At the elbow end of a robot's upper arm there is a round opening, 140 mm across, through which fitters reach the joint's screws and the cables. It needs a lid.

Measure from the opening's centre, with z pointing away from the shoulder. The face round the opening is milled flat; its rounded edge begins about 89 mm from the centre, and towards the shoulder the flat runs on to z = −100. M5 threads are at (±62, −87) and (±59.8, 50.1). A rubber gasket, 1 mm thick, will lie under the lid and should be pressed to about 0.8 mm.

Nothing loads the lid apart from a hand or a knee during service, but the arm swings fast, so weight counts. Dust and splashing water must be kept out. It will come off for every cable repair. One for each arm, 150 arms a year.

The face is flat, so the lid can be flat too: 3.04 mm aluminium sheet, laser-cut, deburred and painted. A cast lid would need a pattern and milling for the same result, and steel would weigh three times as much on a moving arm.

Round the opening the outline is an arc of 86 mm radius. That gives the gasket a band 16 mm wide and keeps the edge 3 mm inside the casting's rounding. Towards the shoulder it runs out to two corners, rounded to 8 mm, which take in the lower screws.

Four 5.5 mm holes suit the M5 threads, so the lid comes off with one key. The gaps between screws are up to 137 mm. Whether the gasket seals evenly over them has to be shown by a splash test.

CAD program (build123d, mm):

```python
"""Arm head cover. The origin lies on the shoulder's axis: the opening's centre is at x = 0, z = 790, and the milled face round it at y = 176."""

from collections import namedtuple
from math import acos, atan2, cos, dist, pi, radians, sin, tan
from build123d import *

Side = namedtuple("Side", "origin u v out")
Land = namedtuple("Land", "side outline")
Pocket = namedtuple("Pocket", "side outline depth islands", defaults=((),))
Slots = namedtuple("Slots", "side radius angles sweep width depth")  # curved about the side's origin
Bore = namedtuple("Bore", "side spots d depth lead", defaults=(0,))
BackFace = namedtuple("BackFace", "side spots d depth through")
EarSeats = namedtuple("EarSeats", "side spots d depth ways")  # behind a cover's ears; a disc cutter comes in from each of the ways, in degrees
Break = namedtuple("Break", "side runs size")  # a chain of edges, each its start, middle and end, with the metal on their right
Holes = namedtuple("Holes", "side spots d depth kind", defaults=("through",))  # through, blind, dimple, tap, tap through, ream, ream home, ream through


def side(way, level):
    axes = [Vector(1, 0, 0), Vector(0, 1, 0), Vector(0, 0, 1)]
    axis = axes.pop("XYZ".index(way[1]))
    return Side(axis * level, *axes, axis if way[0] == "+" else -axis)


def sunk(face, depth):
    return face._replace(origin=face.origin - face.out * depth)


def polar(r, angle, at=(0, 0)):
    return at[0] + r * cos(radians(angle)), at[1] + r * sin(radians(angle))


def grid(us, vs):
    return [(u, v) for u in us for v in vs]


def both(half, middle=0):
    return middle - half, middle + half


def disc(d, at=(0, 0)):
    return [(*at, d / 2)]


PITCH = {3: 0.5, 4: 0.7, 5: 0.8, 6: 1.0, 8: 1.25, 10: 1.5, 12: 1.75, 16: 2.0}  # ISO 261
CORE = {3: 2.5, 4: 3.3, 5: 4.2, 6: 5.0, 8: 6.8, 10: 8.5, 12: 10.2, 16: 14.0}
CLEAR = {3: 3.4, 4: 4.5, 5: 5.5, 6: 6.6, 8: 9.0, 10: 11.0, 12: 13.5, 16: 17.5}  # ISO 273
DRILL_POINT = 140
JIG_POINT = {"dimple": 118, "ream home": 118}  # blind holes made on the drill press
SQUEEZED = 0.8
STOCK = 3
EAR_SEAT = 6
POINT_CLEAR = 0.15
PLATE = 3.04  # 11 gauge in steel; aluminium of that gauge is only 2.3 mm, so order this sheet by its thickness
UPPER_ARM = 790
HEAD_Y = (92, 176)
J3_AT = (0, UPPER_ARM)
HEAD_COVER = [(-68, 700, 8), (68, 700, 8), (*J3_AT, 86)]
HEAD_OUT = side("+Y", HEAD_Y[1])
HEAD_TAPS = Holes(HEAD_OUT, [*grid(both(62), [703]), *[polar(78, a, J3_AT) for a in (40, 140)]], 5, 10, "tap")


def spot(face, at, above=0):
    return face.origin + face.u * at[0] + face.v * at[1] + face.out * above


def seat(face, at=(0, 0), above=0):
    return Plane(spot(face, at, above), x_dir=face.u, z_dir=face.out).location


def band(outline, grow=0):
    """For each circle of an outline: where the band meets it, its middle, and where it leaves."""
    circles = [(u, v, r + grow) for u, v, r in outline]
    normals = [atan2(b[1] - a[1], b[0] - a[0]) - acos((a[2] - b[2]) / dist(a[:2], b[:2])) for a, b in zip(circles, circles[1:] + circles[:1])]
    arcs = []
    for k, (u, v, r) in enumerate(circles):
        turn = (normals[k] - normals[k - 1]) % (2 * pi) - (2 * pi if r < 0 else 0)
        arcs.append([(u + r * cos(normals[k - 1] + turn * t), v + r * sin(normals[k - 1] + turn * t)) for t in (0, 0.5, 1)])
    return arcs


def sketch(face, outline, above=0, grow=0):
    if len(outline) == 1:
        return Face(Wire.make_circle(outline[0][2] + grow, Plane(seat(face, outline[0], above))))
    arcs = [[spot(face, p, above) for p in arc] for arc in band(outline, grow)]
    edges = [edge for arc, after in zip(arcs, arcs[1:] + arcs[:1]) for edge in (Edge.make_three_point_arc(*arc), Edge.make_line(arc[2], after[0]))]
    flat = Face(Wire(edges))
    return flat if flat.normal_at().dot(face.out) > 0 else -flat


def polygon(face, corners, above=0):
    flat = Face(Wire.make_polygon([spot(face, p, above) for p in corners]))
    return flat if flat.normal_at().dot(face.out) > 0 else -flat


def section(corners):
    """A half section (r, z), to be revolved about z."""
    return polygon(side("+Y", 0), corners)


def spun(face, at, corners):
    """A half section (r, height) revolved about the normal of a face."""
    return seat(face, at) * Solid.revolve(section(corners), 360, Axis.Z)


def drill_size(holes):
    return CORE[holes.d] if "tap" in holes.kind else round(holes.d - 0.2, 1) if "ream" in holes.kind else holes.d


def drill_depth(holes):
    """How deep the drill cuts its full diameter."""
    return holes.depth + {"tap": 2 * PITCH.get(holes.d, 0), "ream": 1}.get(holes.kind, 0.5)


def curved_slot(cut, angle):
    arc = lambda *places: Edge.make_three_point_arc(*(spot(cut.side, at) for at in places))
    ends, walls = both(cut.sweep / 2, angle), both(cut.width / 2, cut.radius)
    return Face(Wire([*(arc(polar(r, ends[0]), polar(r, angle), polar(r, ends[1])) for r in walls),
                      *(arc(polar(walls[0], end), polar(cut.width / 2, end + turn, polar(cut.radius, end)), polar(walls[1], end)) for end, turn in zip(ends, (-90, 90)))]))


def bevel(run, out, size):
    """The wedge that comes off one edge."""
    start, middle, end = run
    path = Edge.make_line(start, end) if (middle - (start + end) / 2).length < 0.02 else Edge.make_three_point_arc(*run)
    air, deep = out.cross(path % 0), size + POINT_CLEAR
    point = start + air * POINT_CLEAR - out * deep
    return Solid.sweep(Face(Wire.make_polygon([point, point + out * 2 * deep, point + (out - air) * 2 * deep])), path)


def cutters(cut):
    """The metal that a machined feature takes away."""
    if isinstance(cut, Break):
        return [bevel(run, cut.side.out, cut.size) for run in cut.runs]
    if isinstance(cut, Land):
        return [Solid.extrude(sketch(cut.side, cut.outline, grow=2), cut.side.out * 4 * STOCK)]
    if isinstance(cut, Pocket):
        room = Solid.extrude(sketch(cut.side, cut.outline), cut.side.out * -cut.depth)
        return [room - [Solid.extrude(sketch(cut.side, island), cut.side.out * -cut.depth) for island in cut.islands] if cut.islands else room]
    if isinstance(cut, Slots):
        inner, outer = both(cut.width / 2, cut.radius)
        if cut.sweep == 360:
            return [spun(cut.side, (0, 0), [(inner, 0), (outer, 0), (outer, -cut.depth), (inner, -cut.depth)])]
        return [Solid.extrude(curved_slot(cut, angle), cut.side.out * -cut.depth) for angle in cut.angles]
    r = cut.d / 2
    if isinstance(cut, EarSeats):
        cut = BackFace(cut.side, [polar(r - EAR_SEAT, angle, at) for at, angle in zip(cut.spots, cut.ways)], cut.d, cut.depth, 0)
    if isinstance(cut, BackFace):
        line = [(0, -cut.depth), (r, -cut.depth), (r, -cut.depth - 4), (0, -cut.depth - 4)]
    elif isinstance(cut, Bore):
        line = [(0, 0), (r + cut.lead, 0), *([(r, -cut.lead)] if cut.lead else []), (r, -cut.depth), (0, -cut.depth)]
    elif "through" in cut.kind:
        line = [(0, 0), (r, 0), (r, -cut.depth), (0, -cut.depth)]
    else:
        core, deep = r if cut.kind == "ream home" else drill_size(cut) / 2, drill_depth(cut)
        line = [(0, 0), (r, 0), *([(r, -cut.depth), (core, -cut.depth)] if core < r else []), (core, -deep), (0, -deep - core / tan(radians(JIG_POINT.get(cut.kind, DRILL_POINT) / 2)))]
    return [spun(cut.side, at, line) for at in cut.spots]


def machine(*cuts):
    """Cuts faces and seats, then holes into the part that is being built."""
    for cut in cuts:
        if not isinstance(cut, Holes):
            add(cutters(cut), mode=Mode.SUBTRACT)
    if holes := [solid for cut in cuts if isinstance(cut, Holes) for solid in cutters(cut)]:
        add(holes, mode=Mode.SUBTRACT)


def plate(face, outline, thickness, windows=(), cuts=(), edge=0):
    """A flat piece that lies under a face. edge: the chamfer round its outline, windows and counterbores, on both sides."""
    with BuildPart() as flat:
        extrude(sketch(face, outline), -thickness)
        for window in windows:
            extrude(sketch(face, window), -thickness, mode=Mode.SUBTRACT)
        machine(*(cut for cut in cuts if not isinstance(cut, Holes)))
        if edge:
            levels = flat.edges().group_by(Axis(face.origin, face.out))
            chamfer(levels[0] + levels[-1], edge)
        machine(*(cut for cut in cuts if isinstance(cut, Holes)))
    return flat.part


def clearances(taps):
    return [disc(CLEAR[taps.d], at) for at in taps.spots]


ARM_HEAD_COVER = (sunk(HEAD_OUT, -SQUEEZED - PLATE), HEAD_COVER, PLATE, clearances(HEAD_TAPS))

result = plate(*ARM_HEAD_COVER)
```
